Power converters in a sealed pod sit on an aluminium plate, 6 mm thick. At each end of it, one part leads about 60 W from the plate to the pod's cap, which sea water cools. The same piece serves both ends, so 60 a year.

Zero is the cap's inner face, on the pod's axis; x runs across.

- One cap has two M5 threads at x = ±40, and holds the plate through your part.
- On the other cap your part only presses a soft thermal pad.
- The plate lies flat on your part's side. It starts 18 mm from the cap, since leads turn in that gap, and is held by M5 screws at x = ±49, 24 mm from the cap. At the other cap, where the pad is squeezed to 1.5 mm, these are 20 mm and 25.5 mm.
- Connector holes, 11.1 mm across, have their nearest centres 14 mm above and below the axis. Don't cover them.
- The cap's recess is 134 mm across.

It is dry inside. Aim for less than 10 K along your part; the joints and the pad are counted separately.

Heat flow decides this one: a short, solid bar of 6061, as thick as the connectors allow. They leave 16.9 mm between them, so I take 16 mm flat bar. It is 110 mm wide, which holds both pairs of screws and clears the cap's recess.

The length is 30 mm: the 18 mm gap plus a 12 mm lap for the plate. Along it, 60 W cost 60 × 30 / (0.167 × 110 × 16) = 6 K. The joints come on top and need testing.

Two 5.5 mm holes run the full length at x = ±40 for the screws into the cap. Two M5 threads cross the bar at x = ±49, in the middle of the lap. The offset leaves 3.7 mm of metal between neighbouring holes.

At the other end the same face, without screws, backs the thermal pad. The bar is sawn a little long, and its cap end is milled flat and square, since the heat crosses there. Then it is drilled and tapped from two sides.

The model, in CadQuery:

```python
"""Chassis bar. Leads the chassis' heat to a wet cap: one is screwed to the connector cap, the other presses a gap pad on the front cap.
z = 0 is the end away from the cap; the end toward the cap lies at z = 30."""

import cadquery as cq

CLEAR = {2.5: 2.9, 3: 3.4, 4: 4.5, 5: 5.5, 6: 6.6, 8: 9}  # ISO 273 medium
BAR_W = 110
BAR_H = 16
BAR_L = 30
BAR_CAP_X = 40
BAR_PLATE_X = 49
BAR_LAP = 12

BAR_CAP_HOLES = [(s * BAR_CAP_X, 0) for s in (-1, 1)]
BAR_PLATE_HOLES = [(s * BAR_PLATE_X, BAR_LAP / 2) for s in (-1, 1)]

bar = (
    cq.Workplane("XY")
    .box(BAR_W, BAR_H, BAR_L, centered=(True, True, False))
    .faces(">Z")
    .workplane(origin=(0, 0, 0))
    .pushPoints(BAR_CAP_HOLES)
    .hole(CLEAR[5])
    .faces("<Y")
    .workplane(origin=(0, 0, 0))
    .pushPoints(BAR_PLATE_HOLES)
    .hole(2 * 2.5)
)

result = bar
```
